Inside the body of a wafer robot, a bundle of cables rises beside a column that moves up and down. A post is needed to hold the bundle away from the column.

- The robot's base is an aluminium plate, 12 mm thick, bolted flat to the floor plate below. Nothing may stick out underneath.
- Measured from the column's axis, the post stands at x = 12 mm, y = 94 mm.
- The column is 110 mm in diameter.
- A round cover, 216 mm inside, is lowered over everything later. Its axis is at x = 30 mm, y = 0.
- The bundle is tied to the post 238 mm above the plate and doesn't move there. Its weight on the tie is below 5 N.
- The room is a clean room at 20 to 25 °C, and the post must not shed rust or flakes.
- One per robot, 20 a year.

A cable tie needs only something slim to grip, so the post is a plain 10 mm round bar. In its given place it leaves 35 mm to the column, and 7 mm to the cover as that comes down.

It is 250 mm tall, which puts 12 mm of bar above the tie. The top edge has a 1 mm chamfer.

An M6 stud, turned on the lower end, screws into the base. At 9 mm long it stays 3 mm inside the 12 mm plate, so the base still lies flat on the floor plate.

I choose 6061-T6, sawn from bar and anodised: it is light, and the finish neither rusts nor flakes. The weakest section is the 4.6 mm relief behind the thread. Even if the full 5 N pulled sideways at the tie, 5 N × 238 mm / 9.6 mm³ = 124 MPa, less than half the alloy's yield point.

CAD program (build123d, mm):

```python
"""Cable post."""

from build123d import *

PITCH = {3: 0.5, 4: 0.7, 5: 0.8, 6: 1, 8: 1.25, 10: 1.5, 12: 1.75, 16: 2}
CABLE_POST = (10, 250)


def outline(corners):
    """Corners (u, v) or (u, v, radius), in the open sketch."""
    Polygon(*[corner[:2] for corner in corners], align=None)
    for u, v, radius in (corner for corner in corners if len(corner) == 3):
        fillet(vertices().sort_by_distance((u, v, 0))[0], radius)


def turned(profile, mode=Mode.ADD):
    """A profile of (radius, z), revolved about z."""
    with BuildSketch(Plane.XZ, mode=Mode.PRIVATE) as section:
        outline(profile)
    revolve(section.sketch.faces(), Axis.Z, mode=mode)


def stud(d, length, pitch=None):
    """Profile of a threaded end under a shoulder at z = 0, from the axis on: chamfer, thread and relief."""
    pitch = pitch or PITCH[d]
    root, relief = d / 2 - 0.7 * pitch, max(2 * pitch, 1.4)
    return [(0, -length), (root, -length), (d / 2, 0.7 * pitch - length), (d / 2, -relief), (root, -relief), (root, 0)]


with BuildPart() as piece:
    d, top = CABLE_POST
    turned([*stud(6, 9), (d / 2, 0), (d / 2, top - 1), (d / 2 - 1, top), (0, top)])

result = piece.part
```
